- Carries a servo motor's rear bearing and resolver. Stator housing's rear face is z = 0, positive rearward; top is 90°.
- Stator housing: 64 mm bore, stack ends at z = -8.5. Rear housing: face at z = 5, 64 mm register 7 mm deep, then a raw 60 mm chamber.
- Eight M3 screws on a 75 mm circle, 13.5° off the diagonals; the four nearest vertical also hold the rear housing. Dowel 2 mm, 34.5 mm below the axis.
- Bearing 10 x 26 x 8 from z = -1.5, free to slide; spring washer 1.4 mm behind it; 33 N radial.
- Copper: radius 18.5 to 28.75 mm, to z = 7.5; film-wrapped outside, elsewhere needs 2 mm of air.
- Resolver: 37 mm, front at z = 12.2, land 4 mm; M2.5 screws at radius 22.5 mm, 30°, 150°, 270°.
- Leads at radius 24 mm: three of 1.4 mm at 90°, a 3 mm sleeve at 120°. One M3 earth terminal.
- Body 75 mm square, sides flat over 48 mm.
- IP66; 1,000 yearly.

This plate joins two housings and centres two units on one axis. Turning 6061-T6 flat bar from both sides gives those registers; milling adds the outline and holes.

The 5 mm rim follows the body. The front spigot is 8.1 mm long and stops 0.4 mm short of the stack. Each register has a groove 1.15 mm deep for a 1.5 mm O-ring, a squeeze of 23 %. Behind the rear register, the hub drops to 59 mm and clears the raw chamber by 0.5 mm a side.

The winding pocket goes to z = 10, 2.5 mm past the copper. The bearing boss is 33 mm across and stays 2 mm inside the copper. Its seat ends at z = 7.9, just the bearing and fitted washer.

The resolver's seat is 3.8 mm deep, so the 4 mm land stands 0.2 mm proud and its clamps always bear. A 9 mm hole passes the phase leads with a lining, and a separate 4 mm hole keeps the sensor leads apart.

The part in build123d (millimetres):

```python
"""Bearing carrier. Its rim lies between the two housings. z = 0 is the face that meets the stator housing.

A name that ends in _AT is a distance behind the motor's mounting face, which is at z = -83.5.
"""

import math
from build123d import *

CLEARANCE_HOLE = {2.5: 2.9, 3: 3.4}
LEAD_IN = 0.5  # chamfer on bores and spigots
EDGE_BREAK = 0.3
SPIGOT_PLAY = 0.04  # off the spigot's diameter
FLANGE_T = 10
SCREW_CIRCLE = 75
SCREW_SPREAD = 13.5  # degrees to each side of a diagonal
SIDE_SCREWS = [diagonal + way * SCREW_SPREAD for diagonal, way in ((45, -1), (135, 1), (225, -1), (315, 1))]
TOP_SCREWS = [90 - angle for angle in SIDE_SCREWS]
BODY, BODY_FLAT, SCALLOP_R, BODY_EDGE_R = 75, 48, 6, 0.5
HOUSING_L = 73.5
CARRIER_T = 5
HOUSING_AT = FLANGE_T
CARRIER_AT = HOUSING_AT + HOUSING_L
REAR_AT = CARRIER_AT + CARRIER_T
STATOR_D = 64
REAR_SPIGOT_L = 6.5
POCKET_D = 59.5
REAR_POCKET_AT = 93.5
CARRIER_ORING = (1.5, 2, 1.15)
ORING_FROM_FACE = 2
DOWEL_D = 2
DOWEL_R = 34.5
BODY_SCREW, BODY_CBORE_D, BODY_CBORE_H = 3, 6, 3.2
LAMINATIONS, LAMINATION_T = 100, 0.5
STACK_AT, STACK_L, STACK_PLAY = 25, LAMINATIONS * LAMINATION_T, 0.4  # it is stacked to length within half a sheet
LEAD_ANGLE = 90
REAR_BEARING, REAR_BEARING_AT = (10, 26, 8, 15.1), 82  # ISO 15 size 6000
BOSS_D = 33
WAVE_H = 1.4
WAVE_AT = REAR_BEARING_AT + REAR_BEARING[2]
REAR_BOSS_AT, HUB_D, HUB_L = 80.5, 59, 4.5  # the hub stands clear in the rear housing's chamber, which stays as extruded
CARRIER_FLOOR_AT = WAVE_AT + WAVE_H
CARRIER_BACK_AT = REAR_AT + REAR_SPIGOT_L + HUB_L
CARRIER_SPIGOT_L = CARRIER_AT - STACK_AT - STACK_L - STACK_PLAY  # it backs the stack
CARRIER_HOLE = 21
LEAD_HOLE_R, LEAD_HOLE_D, SENSOR_HOLE_D, SENSOR_HOLE_ANGLE = 24, 9, 4, 120
EARTH_R = 24.5
EARTH_ANGLE = 215
RESOLVER_D = 37
RESOLVER_LAND = 4
CLAMP_NIP = 0.2  # the land (within 0.1) stands this far out of its seat (within 0.02), so that the clamps always bear on it
RESOLVER_AT = CARRIER_BACK_AT + CLAMP_NIP - RESOLVER_LAND
CLAMP_R = 22.5
CLAMP_ANGLES = (30, 150, 270)
CLAMP_SCREW = 2.5
UP = (Align.CENTER, Align.CENTER, Align.MIN)


def polar(radius, angle, z=0):
    return radius * math.cos(math.radians(angle)), radius * math.sin(math.radians(angle)), z


def screw_points(angles, z=0):
    return [polar(SCREW_CIRCLE / 2, angle, z) for angle in angles]


def rims(builder, diameter, *heights):
    """The round edges of that diameter about the z axis, at those heights."""
    return [e for e in builder.edges().filter_by(GeomType.CIRCLE)
            if abs(2 * e.radius - diameter) < 1e-3 and math.hypot(e.arc_center.X, e.arc_center.Y) < 1e-3
            and any(abs(e.arc_center.Z - z) < 1e-3 for z in heights)]


def bore(diameter, z0, z1):
    with Locations((0, 0, z0)):
        Cylinder(diameter / 2, z1 - z0, align=UP, mode=Mode.SUBTRACT)


def boss(diameter, z0, z1):
    with Locations((0, 0, z0)):
        Cylinder(diameter / 2, z1 - z0, align=UP)


def band(r0, r1, z0, z1, corner=0, turn=0):
    """The section of a ring, in the half plane at that angle."""
    with BuildSketch(Plane.XZ.rotated((0, 0, turn))) as section:
        with Locations(((r0 + r1) / 2, (z0 + z1) / 2)):
            RectangleRounded(r1 - r0, z1 - z0, corner) if corner else Rectangle(r1 - r0, z1 - z0)
    return section.sketch


def oring_groove(register, z, size):
    _, width, depth = size
    revolve(band(register / 2 - depth, register / 2, z - width / 2, z + width / 2), Axis.Z, mode=Mode.SUBTRACT)


def body_outline(top=BODY / 2):
    """The body's section: a square with a scallop at each corner, which clears the mounting bolts."""
    with BuildSketch() as outline:
        with Locations((0, top)):
            Rectangle(BODY, BODY / 2 + top, align=(Align.CENTER, Align.MAX))
        with GridLocations(BODY, BODY, 2, 2):
            RectangleRounded(BODY - BODY_FLAT, BODY - BODY_FLAT, SCALLOP_R, mode=Mode.SUBTRACT)
        fillet([v for v in outline.vertices() if max(abs(v.X), abs(v.Y)) > top - 1e-3], BODY_EDGE_R)
    return outline.sketch


spigot_d, nose = STATOR_D - SPIGOT_PLAY, REAR_BOSS_AT - CARRIER_AT
floor, pocket, back = (at - CARRIER_AT for at in (CARRIER_FLOOR_AT, REAR_POCKET_AT, CARRIER_BACK_AT))
with BuildPart() as carrier:
    extrude(body_outline(), amount=CARRIER_T)
    boss(spigot_d, -CARRIER_SPIGOT_L, back - HUB_L)
    boss(HUB_D, back - HUB_L, back)
    oring_groove(STATOR_D, -ORING_FROM_FACE, CARRIER_ORING)
    oring_groove(STATOR_D, CARRIER_T + ORING_FROM_FACE, CARRIER_ORING)
    bore(POCKET_D, -CARRIER_SPIGOT_L, pocket)  # room for the end turns
    boss(BOSS_D, nose, pocket)
    bore(REAR_BEARING[1], nose, floor)
    bore(CARRIER_HOLE, floor, back)
    bore(RESOLVER_D, RESOLVER_AT - CARRIER_AT, back)
    chamfer(rims(carrier, spigot_d, -CARRIER_SPIGOT_L, back - HUB_L) + rims(carrier, POCKET_D, -CARRIER_SPIGOT_L)
            + rims(carrier, REAR_BEARING[1], nose), LEAD_IN)
    chamfer(rims(carrier, RESOLVER_D, back) + rims(carrier, HUB_D, back), EDGE_BREAK)
    with Locations(*screw_points(SIDE_SCREWS, CARRIER_T)):
        Hole(BODY_CBORE_D / 2, BODY_CBORE_H)
    with Locations(*screw_points(SIDE_SCREWS + TOP_SCREWS)):
        Hole(CLEARANCE_HOLE[BODY_SCREW] / 2)
    with Locations((0, -DOWEL_R)):
        Hole(DOWEL_D / 2)
    for angle, diameter in ((LEAD_ANGLE, LEAD_HOLE_D), (SENSOR_HOLE_ANGLE, SENSOR_HOLE_D)):
        with Locations(polar(LEAD_HOLE_R, angle, back)):
            CounterSinkHole(diameter / 2, diameter / 2 + EDGE_BREAK, counter_sink_angle=90)
    with Locations(*[polar(CLAMP_R, angle) for angle in CLAMP_ANGLES]):
        Hole(CLAMP_SCREW / 2)
    with Locations(polar(EARTH_R, EARTH_ANGLE)):
        Hole(BODY_SCREW / 2)

result = carrier.part
```
